- Holds the helium cylinder of a cryopump's cold head in the case's neck and carries the drive. The drive is lifted off for service while the cylinder stays sealed to the case.
- Datum: the neck's upper face; heights are upward.
- Neck: 158 mm across, 96 mm bore. Eight M5 threads on a 144 mm circle, at 30° and 60° in each quarter. A 96 x 3 mm O-ring lies in an open seat, 104 mm across and 2.3 mm deep.
- Cylinder: 304L tube, 83 mm outside, 80 mm inside, its end at −4 mm.
- Drive: a plate 128 mm across, with a spigot 79.9 mm across and 10 mm long. The spigot's O-ring stands 81.1 mm across before entry. M5 screws and studs on a 115 mm circle, at 0, 75, 105, 180, 240 and 300°, reach 7.5 mm below the plate.
- Helium inside at up to 25 bar; high vacuum round the cylinder.
- Quantity: 300 a year.

Two bolt circles answer the service demand. Eight 5.5 mm holes hold the flange to the neck, with their screw heads 3.75 mm outside the drive's plate. Six M5 threads further in hold the drive, so it comes off without disturbing the vacuum seal.

At 25 bar the helium pushes with 2.5 × 5,027 mm² = 12.6 kN, or 2.1 kN on each inner thread. The flange is 8 mm thick to give those threads their 7.5 mm.

The same force pulls on the tube. Its socket is 83.1 mm across and 6 mm deep; the 0.05 mm gap a side draws in the braze, which sees 12,600 / (π × 83 × 6) = 8 MPa.

A 95.8 mm spigot centres the flange in the neck and backs the O-ring. The 80 mm bore continues the tube's, and both are honed together after brazing. Its mouth opens to 81.2 mm, wide enough to take in the drive's O-ring without cutting it.

The part is turned from a 304L ring.

The model, in build123d:

```python
"""Cylinder flange."""

from math import cos, radians, sin
from build123d import *

def polar(radius, angle):
    return radius * cos(radians(angle)), radius * sin(radians(angle))


def circle(radius, angles):
    return [polar(radius, a) for a in angles]


def steps(z, *lands):
    """Outline [(r, z), ...] of a round piece that starts at z; each land is (diameter, z of its end)."""
    outline = []
    for d, end in lands:
        outline += [(d / 2, z), (d / 2, end)]
        z = end
    return outline


CROSS = range(0, 360, 90)
EIGHT = [a + b for a in CROSS for b in (30, 60)]
HEAD_FLANGE_D = 158
NECK_TOP = 418
NECK_HOLES = circle(72, EIGHT)
BORE_1 = 80
CYLINDER_FLANGE_T = 8
STATION_1 = 238
SLEEVE_1 = 54
TUBE_1 = (83, 1.5, NECK_TOP - 4 - STATION_1 - SLEEVE_1)
HEAD_R = 57.5
HEAD_HOLES, HEAD_STUDS = circle(HEAD_R, (0, 180, 240, 300)), circle(HEAD_R, (75, 105))  # under the motor, nuts for a spanner
CYLINDER_FLANGE_OUT = steps(-10, (88, -5), (95.8, 0), (HEAD_FLANGE_D, CYLINDER_FLANGE_T))
CYLINDER_FLANGE_IN = steps(-10, (TUBE_1[0] + 0.1, -4), (BORE_1, 6.5)) + [(BORE_1 / 2 + 0.6, CYLINDER_FLANGE_T)]
HIGH = (Align.CENTER, Align.CENTER, Align.MAX)


def turned(outside, inside=None):
    for outline, mode in ((outside, Mode.ADD), (inside, Mode.SUBTRACT)):
        if outline:
            with BuildSketch(Plane.XZ) as half:
                Polygon((0, outline[0][1]), *outline, (0, outline[-1][1]), align=None)
            revolve(half.sketch, Axis.Z, mode=mode)


def holes(face, places, d, depth):
    with Locations(face), Locations(*places):
        Cylinder(d / 2, depth, align=HIGH, mode=Mode.SUBTRACT)


def above(z):
    return Plane.XY.offset(z)


with BuildPart() as flange:
    turned(CYLINDER_FLANGE_OUT, CYLINDER_FLANGE_IN)
    holes(above(CYLINDER_FLANGE_T), NECK_HOLES, 5.5, CYLINDER_FLANGE_T)
    holes(above(CYLINDER_FLANGE_T), HEAD_HOLES + HEAD_STUDS, 5, CYLINDER_FLANGE_T)

result = flange.part
```
